- Closes a spare port in a vacuum bottle's lid until the user wants to fit something there.
- Lid: plain hole of 13.5 through a 4 mm wall, with a flat land 21 across outside.
- O-ring 13 x 1.5 in a recess 16.8 across and 1.2 deep in the land.
- Inside the lid: a G1/4 nut, 5 mm thick.
- Turned by hand from outside, with gloves on, while the nut is held.
- Load: full vacuum draws it inward with about 14 N.
- Must stay airtight after repeated steam at 121 °C, with waste liquid and ethanol about.
- 3,000 a year.

The head has to stay flat on an O-ring through many steam cycles, so I choose PPS-GF40, which stays stiff at 121 °C and resists the liquids. It is injection moulded.

The G1/4 shank is 12 mm long: 4 mm for the wall, 5 for the nut and 3 to spare for starting it. The head's round shoulder, 18.2 mm across, covers the 16.8 mm recess and squeezes the O-ring by 0.3 mm, or 20%.

Eight ribs, 4 mm wide, bring the head to 20 mm. They give gloved fingers a grip and still stay on the 21 mm land. In the mould they also hold the piece while a sleeve unscrews from the thread.

A solid plug would sink and warp as it cools. A blind bore of about 8 mm runs up from the shank's end and stops level with the shoulder. If it ran on to 3 mm below the top, the head round it would be a solid ring 5.3 mm wide and 6 mm high, about twice the other walls, and could sink just where its shoulder must lie flat on the O-ring. So the head is cored from above instead, by a dish 13 mm across and 3 mm deep. That leaves a floor 3 mm thick, a slightly thinner wall in the shank, and a rim of about 2.5 mm, or 3.5 mm through the ribs.

CAD program (OpenSCAD, mm):

```openscad
// Blanking screw.

$fn = 96;

G14_D = 13.16;
G14_R = G14_D / 2;
G14_L = 12;
HEAD_H = 6;
PLUG_D = 20;
HEAD_FILLET = 0.5;
DISH_D = 13;  // cores the head from above
FLOOR_T = 3;  // between the dish and the bore

// Points of the rounded top corner of the head, from its drafted side to its top.
function head_corner(r, steps = 16) =
    let (
        draft = atan(0.1 / HEAD_H),
        x = PLUG_D / 2 - 1 - r * tan((90 - draft) / 2),
        z = HEAD_H - r
    )
    [for (i = [0 : steps])
        let (a = draft + (90 - draft) * i / steps)
        [x + r * cos(a), z + r * sin(a)]];

module body() {
    rotate_extrude()
        polygon(concat(
            [[4, -G14_L], [G14_R, -G14_L], [G14_R, 0], [PLUG_D / 2 - 0.9, 0]],
            head_corner(HEAD_FILLET),
            // The dish, then the blind bore, which stops level with the shoulder.
            [[DISH_D / 2, HEAD_H], [DISH_D / 2 - 0.05, FLOOR_T], [0, FLOOR_T], [0, 0], [3.8, 0]]
        ));
}

// Grip ribs whose crests lie on d at z0.
module ribs(count, d, width, z0, z1) {
    depth = 1.8;
    inset = (z1 - z0) * tan(0.7);
    for (i = [0 : count - 1])
        rotate([0, 0, i * 360 / count])
            translate([d / 2 - depth / 2, 0, z0])
                linear_extrude(height = z1 - z0,
                               scale = [1 - 2 * inset / depth, 1 - 2 * inset / width])
                    square([depth, width], center = true);
}

union() {
    body();
    ribs(8, PLUG_D, 4, 0, HEAD_H - 0.6);
}
```
